A tall lift cylinder stands on a foot inside a forklift mast. About 950 mm higher it needs a second hold, so that it stays upright. Its weight and thrust go into the foot, not into this part. 40 a year.

x is from the back faces of the two rails, toward the truck's body; y is from the centreline.

The barrel is 78 across, axis at x = 25. It is put in from the fork side, x negative, after the welding is done. A flange on it lies 2.5 mm above this part, on washers, with holes for M12 at x = 51, y = ±58. The lifting chains tip the barrel toward the forks with up to 1.8 kN.

The rails' back faces run from y = ±93 to ±143. Chains and hoses run upright past the part at x = 26 to 44, y = ±(82 to 142), and more hoses at x = 98 and beyond. None may be touched.

The barrel comes in sideways after welding, so the part is a U that opens toward the forks. Its mouth is 80 wide for the 78 barrel, and 25 mm of steel closes it behind.

The load pulls the barrel out of the mouth, so the two M12 screws must hold it. At about 40 kN of clamping and a friction of 0.12, each holds 4.8 kN against 0.9. They want good threads, so the part is S355 plate 31.75 thick, plasma-cut and tapped.

Chains and hoses shape the rest. Between them and the rails there is room only for thin arms. From y = 88 outward the arms are 17 deep, which leaves 9 mm to the chains. The body round the barrel ends at y = ±75 and x = 90, clear of the hoses on both sides.

The thin arms carry 0.9 kN each, 35 mm from the rails, or about 21 MPa. They are welded to the rails' back faces.

The part in FreeCAD (millimetres):

```python
"""Cylinder saddle. The rails' back faces are at x = -15 here, so each x is 15 less than in the brief; z is up from the part's underside."""

import math

import FreeCAD as App
import Part
from FreeCAD import Vector

T19 = 19.05
T32 = 31.75
SIDES = (-1, 1)  # right, left
rail_x = -85
rail_depth = 140
rail_wall = T19
roller_height = 33
rail_pitch = rail_wall + roller_height + 0.15
rail_back = rail_x + rail_depth / 2
web_y = [300 - k * rail_pitch for k in range(5)]  # outer faces of the four stages and of the carriage
free_x = 10
free_barrel_d = 78


def outline(*corners):
    """A face through corners (x, y), or (x, y, radius) where they are round."""
    points = [Vector(c[0], c[1], 0) for c in corners]
    arcs = []
    ends = []  # where each corner starts and ends
    for i, c in enumerate(corners):
        point = points[i]
        if len(c) > 2 and c[2]:
            u = (points[i - 1] - point).normalize()
            v = (points[(i + 1) % len(points)] - point).normalize()
            half_angle = u.getAngle(v) / 2
            setback = c[2] / math.tan(half_angle)
            start, end = point + u * setback, point + v * setback
            middle = point + (u + v).normalize() * (c[2] / math.sin(half_angle) - c[2])
            arcs.append(Part.Arc(start, middle, end).toShape())
            ends.append((start, end))
        else:
            arcs.append(None)
            ends.append((point, point))
    edges = []
    for i, arc in enumerate(arcs):
        if arc:
            edges.append(arc)
        edges.append(Part.LineSegment(ends[i][1], ends[(i + 1) % len(ends)][0]).toShape())
    return Part.Face(Part.Wire(edges))


def both_sides(*half):
    """An outline that is the same on both sides of its x axis."""
    return outline(*half, *[(c[0], -c[1], *c[2:]) for c in half[::-1]])


free_screws = [(free_x + 26, s * 58) for s in SIDES]

r = free_barrel_d / 2 + 1
saddle = both_sides(
    (free_x + r, r, r - 2),
    (rail_back, r),
    (rail_back, web_y[3] - 6),
    (2, web_y[3] - 6),
    (2, 88),
    (12, 75),
    (75, 75, 15),
).extrude(Vector(0, 0, T32))
for x, y in free_screws:
    saddle = saddle.cut(Part.makeCylinder(12 / 2, 400, Vector(x, y, -200)))

result = saddle
Part.show(result)
```
